- One half of a swivel block that grips a hinge tongue and a ball, so that a detector stays where it is aimed.
- Datum: the hinge axis is z, and z = 0 is the middle of the tongue. This half lies on the +z side.
- Tongue: 7.94 mm thick, 10 mm radius about the datum, but cut back to 6.95 mm radius where the opposite half's pin swings, 45° each way.
- Ball: 15.94 mm, centred at (12, −15, 0). Its 7.5 mm neck leaves toward −y and must lean 20° any way.
- Opposite half: has an M6 thread on the hinge axis and M5 threads at (0, −15.25) and (24, −15.25). A 4 mm pin stands out of it at (6.4, −6.4) and ends at z 6.5.
- To hold: 6 N m at the tongue and at the ball, with 8 kN squeezing the ball.
- The tongue is pushed in by hand during assembly.
- 100 a year; indoors.

The ball's friction is the hard part. A 15.94 mm ball in a 16 mm socket touches first at the pole, where it has no lever against turning about z. I drill the pole away to 7 mm diameter, so the ball bears on a ring. With friction of 0.15 that holds 2 x 0.15 x 8000 x 0.0035 / 0.9 = 9.3 N m. A narrow ring marks soft metal, hence 42CrMo4, milled from solid.

The ear starts at z 4, which leaves the tongue the same 0.06 mm in all as the ball has, so both halves close nearly parallel. The body starts at z 0.5 and never meets the other half.

The ear is 7 mm thick, with a 6.2 mm pivot hole and a 4.1 mm blind hole for the pin's end. A small bevel inside its rim leads the tongue in. The underside stops 5 mm below the ball's centre, which leaves a mouth wide enough for the neck to lean.

The part in OpenSCAD (millimetres):

```openscad
// Clamp jaw.

$fn = 96;
eps = 0.01;

SIDES = [-1, 1];
CLEARANCE = 5.5;  // M5
STOP_D = 4;
STOP_L = 16;
STOP_IN = 5.5;
EYE_R = 10;
PIVOT_HOLE = 6.2;
STOP_R = 9;  // place of the elbow's stop pin
STOP_ANGLE = -45;
JAW_REAR = -5.5;
JAW_FRONT = 29;
JAW_TOP = -10.5;
JAW_BOTTOM = -20;
JAW_HALF = 17;
JAW_GAP = 1;
FORK_GAP = 8;
FORK_W = 22;
JAW_ROUND = 2;
JAW_INSIDE_R = 3.2;
EAR_LEAD = 0.4;
BALL_X = 12;
BALL_Z = -15;
SOCKET_D = 16;
POLE_D = 7;  // relief that makes each socket grip on a ring
POLE_DEEP = 8.3;
PINCH_SPAN = 24;
STOP_FOOT = -FORK_GAP / 2 - STOP_IN;
STOP_SLIP = STOP_D + 0.1;
STOP_DEEP = STOP_FOOT + STOP_L + 0.5;
PINCH_AT = [for (s = SIDES) [BALL_X + s * PINCH_SPAN / 2, (JAW_TOP + JAW_BOTTOM) / 2]];
STOP_AT = [STOP_R * cos(STOP_ANGLE), STOP_R * sin(STOP_ANGLE)];

module jaw_outline() {
    offset(r = JAW_ROUND) offset(delta = -JAW_ROUND)
        offset(r = -JAW_INSIDE_R) offset(delta = JAW_INSIDE_R)
            union() {
                circle(EYE_R);
                polygon([
                    [JAW_REAR, JAW_BOTTOM], [JAW_FRONT, JAW_BOTTOM], [JAW_FRONT, JAW_TOP],
                    [EYE_R, JAW_TOP], [EYE_R, 0], [JAW_REAR, 0]
                ]);
            }
}

// Half of the swivel block, above z = 0: an ear on the arm's tongue and half a ball socket.
module jaw() {
    difference() {
        translate([0, 0, JAW_GAP / 2])
            linear_extrude(JAW_HALF - JAW_GAP / 2)
                jaw_outline();

        translate([BALL_X - 2 * JAW_FRONT, JAW_TOP, -FORK_GAP / 2])
            cube([4 * JAW_FRONT, JAW_FRONT, FORK_GAP]);
        translate([BALL_X - 2 * JAW_FRONT, JAW_TOP, FORK_W / 2])
            cube([4 * JAW_FRONT, JAW_FRONT, JAW_HALF]);

        translate([BALL_X, BALL_Z, 0]) {
            sphere(d = SOCKET_D);
            cylinder(d = POLE_D, h = 2 * POLE_DEEP, center = true);
        }

        // leads the tongue into the fork
        rotate_extrude(angle = 180)
            polygon([
                [EYE_R - EAR_LEAD - eps, FORK_GAP / 2 - eps],
                [EYE_R + EAR_LEAD, FORK_GAP / 2 - eps],
                [EYE_R + EAR_LEAD, FORK_GAP / 2 + 2 * EAR_LEAD]
            ]);
    }
}

difference() {
    jaw();
    translate([0, 0, -eps])
        cylinder(d = PIVOT_HOLE, h = JAW_HALF + 2 * eps);
    for (p = PINCH_AT)
        translate([p[0], p[1], -eps])
            cylinder(d = CLEARANCE, h = JAW_HALF + 2 * eps);
    translate([STOP_AT[0], STOP_AT[1], 0])
        cylinder(d = STOP_SLIP, h = STOP_DEEP);
}
```
